Fixed axle for a chain-driven conveyor roller, ten per vehicle, 1,500 a year. Distances are from the axle's middle, the same at both ends unless stated.

The roller turns on two 12 x 32 x 10 mm ball bearings, at 190 to 200 mm. Their inner rings are 18.4 mm outside; the axle may touch nothing else of them and should leave them 0.25 mm of play. Beyond them the axle passes a turning 14 mm bore, at the driven end as far as 253 mm.

It drops into 10.3 mm wide slots, open at the top, in 3 mm walls whose inner faces are at 276 mm. It must not turn, and needs 0.5 mm of end play at each wall. The slots' floors lie 6 mm below the axis, and a bar rests on the axle 6 mm above it, at 272 to 276 mm.

At the roller motor's peak of 7 N m, chain pull and a heavy tote resting on three rollers together put up to 760 N on the driven end's bearing. The axle must stay stiff, or that bearing tilts.

The bearings, the 14 mm bore and the bar fix the ends at 12 mm. Only the part between the bearings is free, and I use it for stiffness: 20 mm there, turned from C45 bar.

A 20 mm shoulder would rub on more than the inner ring. A step of 16 mm, 3 mm long, comes first and touches only that ring. It ends at 189.75 mm, which leaves the 0.25 mm of play.

The weak place is the 12 mm end. The wall is 82.5 mm from the bearing's centre and takes 760 x 472.5 / 555 = 647 N. That bends the end with 53,400 N mm, or 314 MPa on 170 mm³. Normalised C45 bar of this size yields at about 305 MPa, so it misses by 9 MPa. Before the axle is made, the bar must be changed to quenched and tempered C45, which yields at about 430 MPa in this size; the shape stays.

Flats 10 mm across, milled from 275.5 mm to the ends at 281 mm, sit in the slots and stop the axle turning. Where they begin, small shoulders give the 0.5 mm of end play. Both pairs lie in one plane, so the axle drops in without twisting.

The part in CadQuery (millimetres):

```python
"""Roller axle. Its flats face along x."""

import cadquery as cq

LEAD_IN = 0.5
ROLLER_L = 412
PLUG_L = 30
PLUG_FLANGE = 4
ROLLER_TUBE_L = ROLLER_L - 2 * PLUG_FLANGE
ROLLER_BEARING = (12, 32, 10)
ROLLER_SEAT = 28
AXLE_D, AXLE_L, AXLE_STEP, AXLE_PLAY = 20, 562, (16, 3), 0.25  # stiff against the chains' pull; the step touches only a bearing's inner ring
AXLE_FLATS = 10
AXLE_FLOAT = 0.5
PLUG_AT = ROLLER_TUBE_L / 2 - PLUG_L
AXLE_SHOULDER = PLUG_AT + ROLLER_SEAT - ROLLER_BEARING[2] - AXLE_PLAY
TRAY_Y = 276


def turned(*points):
    """Round piece from its half section (radius, z)."""
    return cq.Workplane("XZ").polyline(points).close().revolve(360, (0, 0), (0, 1))


AXLE_END_D, AXLE_FLATS_FROM = ROLLER_BEARING[0] - 0.01, TRAY_Y - AXLE_FLOAT

end, r, c, step, body = AXLE_L / 2, AXLE_END_D / 2, LEAD_IN, AXLE_STEP[0] / 2, AXLE_SHOULDER - AXLE_STEP[1]
half = [(AXLE_D / 2, body), (step, body), (step, AXLE_SHOULDER), (r, AXLE_SHOULDER), (r, end - c), (r - c, end), (0, end)]
axle = turned(*half, *[(r, -z) for r, z in half[::-1]])
flats = (
    cq.Workplane("XZ")
    .rarray(AXLE_FLATS + r, end + AXLE_FLATS_FROM, 2, 2)
    .rect(r, end - AXLE_FLATS_FROM)
    .extrude(AXLE_D, both=True)
)

result = axle.cut(flats)
```
